A pinion that passes torque from one planetary stage to the next in a robot joint; 2,000 a year are needed.
- Datum: rear face of the plate that drives it. The plate is 2.5 thick and has a hole with 20 broached tooth spaces, module 0.4, 8.2 mm over their ends and 7.2 inside. The pinion is to stay fixed in it.
- It then passes freely through a 10 mm hole between 2.8 and 4.8.
- Three planets, 40 teeth, module 0.4, 20°, on centres 12 mm out, from 5.1 to 12.1. Teeth thinned by 0.008; backlash 0.014.
- Thrust washer ahead at 12.1, to be left some play.
- A 4 mm rod runs through the middle at another speed.
- Peak torque 3 N m, up to 540 rpm, in grease.

Three N m at 4 mm radius puts 250 N on each of three planets. Over about 7 mm of face that is some 1,230 MPa of contact stress, which only a hardened flank bears. The material is therefore 16MnCr5, case hardened to about 60 HRC.

The 20 teeth are hobbed from end to end in one pass. The same teeth that mesh with the planets also fill the plate's broached hole, so no separate key or spline is cut. Over the first 2.5 mm their tips are ground down to 8.23, which gives a 0.03 press and centres the pinion. The full 8.8 mm tips begin there and form a shoulder against the plate.

A 4.5 mm bore clears the rod by 0.25. The 1.25 mm left under the roots sees about 54 MPa of shear at peak. The length of 11.95 leaves 0.15 to the washer. Thinning of 0.006 completes the 0.014 backlash.

The part in build123d (millimetres):

```python
"""Second sun."""

import math
from build123d import *

LEAD_IN = 0.3
SUN_BORE = 4.5
MODULE = 0.4
PRESSURE_ANGLE = 20
SUN_TEETH = 20
SECOND_SUN_THINNING = 0.006
GEAR_END_Z = 41
SUN_WASHER_T = 0.3
SUN_PLAY = 0.15
CARRIER_Z = 28.6
CARRIER_T = 2.5
SPLINE_D = 8.2
SPLINE_PRESS = 0.03
SUN_TIP_D = MODULE * (SUN_TEETH + 2)
SECOND_SUN_L = GEAR_END_Z - SUN_WASHER_T - SUN_PLAY - CARRIER_Z


def polar(r, angle):
    return r * math.cos(math.radians(angle)), r * math.sin(math.radians(angle))


def spaced(count, start=0):
    return [start + 360 * k / count for k in range(count)]


def contour(*corners, origin=0):
    """The half section of a turned piece as (radius, z), from corners (diameter, z) or (diameter, z, chamfer)."""
    at = [Vector(c[0] / 2, c[1] - origin) for c in corners]
    points = []
    for k, corner in enumerate(corners):
        ways = [(at[n % len(at)] - at[k]).normalized() * corner[2] for n in (k - 1, k + 1)] if len(corner) > 2 else [Vector()]
        points += [(round((at[k] + way).X, 4), round((at[k] + way).Y, 4)) for way in ways]
    return points


def half_section(points):
    with BuildSketch(Plane.XZ) as section:
        Polygon(*points, align=None)
    return section.sketch


def flank(teeth, root, tip, thinning, steps=2):
    """Points (radius, degrees from the tooth's middle) up one involute flank."""
    pitch, alpha = MODULE * teeth / 2, math.radians(PRESSURE_ANGLE)
    base = pitch * math.cos(alpha)
    at_base = (math.pi * MODULE / 2 - thinning) / (2 * pitch) + math.tan(alpha) - alpha
    low, high = (math.sqrt((max(r, base) / base) ** 2 - 1) for r in (root, tip))
    rolls = [low + (high - low) * k / steps for k in range(steps + 1)]
    points = [(base * math.hypot(1, t), math.degrees(at_base - t + math.atan(t))) for t in rolls]
    return [(root, math.degrees(at_base))] * (root < base) + points


def toothed(teeth, root, tip, thinning, turn=0):
    """The outline of an involute wheel with a tooth at the angle turn."""
    side = flank(teeth, root, tip, thinning)
    with BuildLine() as tooth:
        for hand in (-1, 1):
            points = [polar(r, hand * a) for r, a in side]
            ThreePointArc(*points[-3:])
            if len(points) > 3:
                Line(*points[:2])
        ThreePointArc(*[polar(tip, hand * side[-1][1]) for hand in (-1, 0, 1)])
        ThreePointArc(*[polar(root, a) for a in (side[0][1], 180 / teeth, 360 / teeth - side[0][1])])
    with BuildSketch() as wheel:
        make_face([edge.rotate(Axis.Z, a) for a in spaced(teeth, turn) for edge in tooth.edges()])
    return wheel.sketch


def spur(teeth, thinning):
    """Teeth that run out past the blank, whose turned rim is their tip."""
    return toothed(teeth, MODULE * (teeth / 2 - 1.25), MODULE * (teeth / 2 + 1.1), thinning)


SECOND_SUN = contour(
    (SPLINE_D + SPLINE_PRESS, 0, LEAD_IN), (SPLINE_D + SPLINE_PRESS, CARRIER_T), (SUN_TIP_D, CARRIER_T),
    (SUN_TIP_D, SECOND_SUN_L, LEAD_IN), (SUN_BORE, SECOND_SUN_L, LEAD_IN), (SUN_BORE, 0))

with BuildPart() as sun:  # its shortened teeth are the spline in the first carrier
    revolve(half_section(SECOND_SUN), Axis.Z)
    extrude(spur(SUN_TEETH, SECOND_SUN_THINNING), SECOND_SUN_L, dir=(0, 0, 1), mode=Mode.INTERSECT)

result = sun.part
```
